This part is the whole of a disposable 0.5 mL laboratory sample tube: it holds the sample and provides its own closure, which must stay with it. We need 20 million a year, as cheaply as a sound seal allows.

Take the top face of the rack or rotor adapter as datum. The part hangs in an 8.1 mm hole, 30 mm deep below that face, by a collar 10 mm across. Anything wider stays above the face.

Keep the 0.5 mL level at least 1 mm below the closure, and let a pipette reach the last drop. One thumb closes it with at most 40 N and opens it with at most 25 N. Full of liquid at 1.2 g/mL, it is spun at 18,000 x g in a supporting pocket. It sees -80 to 100 °C shut, 121 °C open, ethanol, bleach and sterilising radiation. Users must see the level. Empty mass: 0.6 g at most.

Container, hinge and closure can be a single injection moulding if one material will fold, seal and survive 121 °C. Medical polypropylene does, and it is translucent. It must be a radiation-stabilised grade, as sterilising radiation makes ordinary polypropylene brittle, and the hinge would crack.

The barrel is 7.9 mm across, for 0.1 mm of play a side, and hangs from a 1.2 mm flange. Its last 13.5 mm is a cone that gathers the last drop. The 0.5 mL level stays 2.6 mm below the plug. Walls of 0.75 mm keep the mass to 0.53 g.

The hollow plug acts as a ring spring. Its 6.52 mm bead seals in a 6.4 mm band, behind a 6.2 mm snap ring that holds the cap when heat relaxes the squeeze. Thumb forces still need testing, as they vary with friction.

A web 0.3 mm thick and 1.5 mm long takes the fold, midway between the tube's and plug's axes. The tab reaches 2.2 mm past the flange for the thumb. The cap is moulded open and flat, so the plug leaves the mould along the tube's axis.

CAD program (CadQuery, mm):

```python
"""Tube. Its axis is z and the flange's top is z = 0, so the rack's top face is at z = -1.2; the hinge lies toward +x."""

from math import acos, atan2, copysign, cos, hypot, pi, radians, sin, tan
import cadquery as cq

LENGTH, BARREL_D, FLANGE_D = 30, 7.9, 10  # standard "tube 0.5", for a hole of 8.1
FLANGE_T, EDGE_R, PARTING_R = 1.2, 0.2, 0.3
DRAFT, WALL, FLOOR = 1, 0.75, 1
CONE_L, CONE_ANGLE = 13.5, 8
SHOULDER_R, TIP_R, WELL_R = 8, 1.7, 1
BORE_D = 6.4  # sealing band, just under the snap ring
LEAD_D, LEAD_L, LEAD_R, MOUTH_R = 7, 1.3, 6, 0.6  # the lead-in flattens out as the squeeze rises
RING_D, RING_AT, RING_R = 6.2, 2.3, 0.1  # snap ring; its underside, at 45 degrees, lies right behind the shut bead
TICKS = {100: 60, 200: 60, 300: 60, 400: 30, 500: 60}  # microlitres: arc
STUBS, SCALE_AT, STUB_AT, STUB_ARC = (200, 400), 90, 135, 16  # short marks beside the scale; bearings from the hinge
TICK_W, TICK_DEPTH = 0.4, 0.04
PATCH_TOP, PATCH_L, PATCH_ARC, PATCH_DEPTH = 4.5, 10.5, 60, 0.02  # opposite the hinge
CAP_D, CAP_H, HEEL_X, HEEL_W, RIM_W = 9.8, 1.4, 5.4, 5, 0.8
TAB_X, TAB_W, TAB_T, TAB_R, TAB_BEVEL = 7.2, 4.8, 0.6, 0.8, 2.4
BRIDGE_W, BRIDGE_ANGLE = 4, 30  # left solid from the plug to the tab, to bear the thumb
PLUG_D, PLUG_BORE, PLUG_DEPTH, ROOT_R = 6.3, 5.1, 2.7, 0.3  # diameters at the root; depth below the rim
LIP_T, LIP_L = 0.4, 0.4  # the plug's end flares out to its bead
BEAD_L, BEAD_R = 0.25, 0.15  # from the plug's end to the bead's back
SQUEEZE = 0.12  # bead over band, on the diameter; each cavity's steel is trimmed to keep it from 0.1 to 0.15
STRAP_W, STRAP_T, STRAP_FLAT = 4, 0.5, 0.4
WEB_T, WEB_L = 0.3, 1.5
HINGE_X, HINGE_Z = 8.7, (CAP_H - FLANGE_T) / 2
WEB_Z = HINGE_Z - WEB_L / pi  # the strap rises a little to the web, so that only the web need bend
OPEN = 180  # drawn flat and not ajar, because the plug must leave the mould along the tube's axis
SLOPE, CONE_SLOPE = tan(radians(DRAFT)), tan(radians(CONE_ANGLE))
SHOULDER_Z, PLATE_Z, BEAD_D = CONE_L - LENGTH, CAP_H - WALL, BORE_D + SQUEEZE
SHOULDER_D = BARREL_D + 2 * (SHOULDER_Z + FLANGE_T) * SLOPE


def outside_r(z):
    return SHOULDER_D / 2 + (z - SHOULDER_Z) * (SLOPE if z > SHOULDER_Z else CONE_SLOPE)


def level(microlitres):
    """Height of the liquid, from the cone's volume and the taper below or above the shoulder."""
    wide = SHOULDER_D / 2 - WALL
    cone = pi * (wide**3 - (wide - (CONE_L - FLOOR) * CONE_SLOPE) ** 3) / (3 * CONE_SLOPE)
    slope = SLOPE if microlitres > cone else CONE_SLOPE
    return SHOULDER_Z + ((wide**3 + 3 * slope * (microlitres - cone) / pi) ** (1 / 3) - wide) / slope


def rounded(points, *fillets):
    """Polygon with rounded corners; each fillet is a radius and the corners that it rounds."""
    sketch = cq.Sketch().polygon([*points, points[0]])
    for radius, *corners in fillets:
        for corner in corners:
            sketch = sketch.reset().vertices(cq.selectors.NearestToPointSelector(corner)).fillet(radius)
    return sketch.reset()


def tangent(x, y):
    """Where the cap's straight side, from (x, y), runs into its circle."""
    angle = atan2(y, x) + copysign(acos(CAP_D / 2 / hypot(x, y)), x)
    return CAP_D / 2 * cos(angle), CAP_D / 2 * sin(angle)


def body():
    shoulder, inside = (SHOULDER_D / 2, SHOULDER_Z), (SHOULDER_D / 2 - WALL, SHOULDER_Z)
    tip, well = (outside_r(-LENGTH), -LENGTH), (outside_r(FLOOR - LENGTH) - WALL, FLOOR - LENGTH)
    neck, seat, rim = (BARREL_D / 2, -FLANGE_T), (FLANGE_D / 2, -FLANGE_T), (FLANGE_D / 2 - FLANGE_T * SLOPE, 0)
    mouth, lead, ring = (LEAD_D / 2, 0), (RING_D / 2 + (RING_AT - LEAD_L) * SLOPE, -LEAD_L), (RING_D / 2, -RING_AT)
    band = (BORE_D / 2, -RING_AT - (BORE_D - RING_D) / 2)
    marks = [(volume, SCALE_AT, arc) for volume, arc in TICKS.items()] + [(volume, STUB_AT, STUB_ARC) for volume in STUBS]
    ticks = [(level(volume) - TICK_W / 2, TICK_W, bearing, arc, TICK_DEPTH) for volume, bearing, arc in marks]
    patch = (-PATCH_TOP - PATCH_L, PATCH_L, 180, PATCH_ARC, PATCH_DEPTH)
    wall = rounded(
        [(0, -LENGTH), tip, shoulder, neck, seat, rim, mouth, lead, ring, band, inside, well, (0, FLOOR - LENGTH)],
        (TIP_R, tip),
        (WELL_R, well),
        (SHOULDER_R, shoulder, inside),
        (EDGE_R, rim, neck),
        (PARTING_R, seat),
        (MOUTH_R, mouth),
        (LEAD_R, lead),
        (RING_R, ring, band),
    )
    part = cq.Workplane("XZ").placeSketch(wall).revolve()
    for z, high, bearing, arc, deep in [*ticks, patch]:  # sloping flanks let them strip from the cavity
        groove = [(z - deep, deep), (z + high + deep, deep), (z + high - deep, -deep), (z + deep, -deep)]
        part = part.cut(
            cq.Workplane("XZ")
            .polyline([(outside_r(h) + out, h) for h, out in groove])
            .close()
            .revolve(arc, (0, 0), (0, 1))
            .rotate((0, 0, 0), (0, 0, 1), bearing - arc / 2)
        )
    return part


def cap():
    tab, heel = (-TAB_X, TAB_W / 2), (HEEL_X, HEEL_W / 2)
    tab_side, heel_side = tangent(*tab), tangent(*heel)
    neck = (PLUG_D / 2 - (PLATE_Z + RING_AT) * SLOPE, -RING_AT)
    back, nose = (BEAD_D / 2, BEAD_L - PLUG_DEPTH), (BEAD_D / 2, -PLUG_DEPTH)
    flare = (PLUG_BORE / 2 + (PLATE_Z + PLUG_DEPTH - LIP_L) * SLOPE, LIP_L - PLUG_DEPTH)
    lip = (BEAD_D / 2 - LIP_T, -PLUG_DEPTH)
    floor, root, rim = (PLUG_BORE / 2, PLATE_Z), (PLUG_D / 2, PLATE_Z), (CAP_D / 2 - RIM_W, PLATE_Z)
    flank = (BRIDGE_W / 2 + CAP_H / tan(radians(BRIDGE_ANGLE)), CAP_H)

    outline = (
        cq.Sketch()
        .segment((HEEL_X, -HEEL_W / 2), heel)
        .segment(heel_side)
        .arc((0.0, CAP_D / 2), tab_side)
        .segment(tab)
        .segment((-TAB_X, -TAB_W / 2))
        .segment((tab_side[0], -tab_side[1]))
        .arc((0.0, -CAP_D / 2), (heel_side[0], -heel_side[1]))
        .close()
        .assemble(tag="outline")
        .vertices("<X or >X", tag="outline")
        .fillet(TAB_R)
        .reset()
    )
    part = cq.Workplane("XY", origin=(0, 0, CAP_H)).placeSketch(outline).extrude(-CAP_H, taper=DRAFT)

    # the tab thins toward its end, to let the thumb under
    bevel = rounded(
        [(-TAB_X, CAP_H - TAB_T), (-TAB_X, -TAB_T), (0, -TAB_T), (0, 0), (TAB_BEVEL - TAB_X, 0)],
        (TAB_R, (TAB_BEVEL - TAB_X, 0)),
    )
    part = part.cut(cq.Workplane("XZ").placeSketch(bevel).extrude(CAP_D, both=True))
    part = part.faces(">Z").edges().fillet(PARTING_R)
    part = part.edges(cq.selectors.NearestToPointSelector((HEEL_X, 0, 0))).fillet(EDGE_R)

    # plug with its sealing bead
    plug = rounded([(0, PLATE_Z), root, neck, back, nose, (0, -PLUG_DEPTH)], (BEAD_R, neck, back, nose))
    part = part.union(cq.Workplane("XZ").placeSketch(plug).revolve())
    part = part.edges(cq.selectors.NearestToPointSelector((0, 0, 0))).fillet(ROOT_R)  # the circle round its root
    hollow = rounded([(0, PLATE_Z), floor, flare, lip, (0, -PLUG_DEPTH)], (ROOT_R, floor, flare))
    part = part.cut(cq.Workplane("XZ").placeSketch(hollow).revolve())

    # groove between plug and rim, which runs out at the tab's bridge
    groove = rounded(
        [root, (root[0] - CAP_H * SLOPE, -WALL), (rim[0] + CAP_H * SLOPE, -WALL), rim],
        (ROOT_R, root, rim),
    )
    bridge = (
        cq.Workplane("YZ")
        .polyline([(0, -BRIDGE_W / 2 * tan(radians(BRIDGE_ANGLE))), flank, (-flank[0], CAP_H)])
        .close()
        .extrude(-CAP_D / 2)
    )
    return part.cut(cq.Workplane("XZ").placeSketch(groove).revolve().cut(bridge))


def strap():
    """The strap, from inside the flange over the web into the cap's heel."""
    start, root, web = BARREL_D / 2 + EDGE_R, HEEL_X + STRAP_FLAT, HINGE_X - WEB_L / 2
    half = (
        cq.Workplane("XZ")
        .moveTo(start, STRAP_T - FLANGE_T)
        .lineTo(root, STRAP_T - FLANGE_T)
        .spline([(web, WEB_Z + WEB_T / 2)], tangents=[(1, 0), (1, 0)], includeCurrent=True)
        .lineTo(HINGE_X, WEB_Z + WEB_T / 2)
        .lineTo(HINGE_X, WEB_Z - WEB_T / 2)
        .lineTo(web, WEB_Z - WEB_T / 2)
        .spline([(root, -FLANGE_T)], tangents=[(-1, 0), (-1, 0)], includeCurrent=True)
        .lineTo(start, -FLANGE_T)
        .close()
        .extrude(STRAP_W / 2, both=True)
    )
    return half.union(half.mirror("YZ", (HINGE_X, 0, 0)))


swung = cap().rotate((HINGE_X, 0, HINGE_Z), (HINGE_X, 1, HINGE_Z), OPEN)  # takes the cap from shut to open
tube = body().union(strap()).union(swung)

# where the strap's upper face meets the flange and the heel
top, heel_x = STRAP_T - FLANGE_T, 2 * HINGE_X - HEEL_X
flange_root, heel_root = [
    cq.selectors.BoxSelector((x0, -STRAP_W / 2, top - 0.01), (x1, STRAP_W / 2, top + 0.01))
    for x0, x1 in ((BARREL_D / 2 + EDGE_R, FLANGE_D / 2), (heel_x - 0.01, heel_x + EDGE_R))
]
result = tube.edges(flange_root + heel_root).fillet(ROOT_R)
```
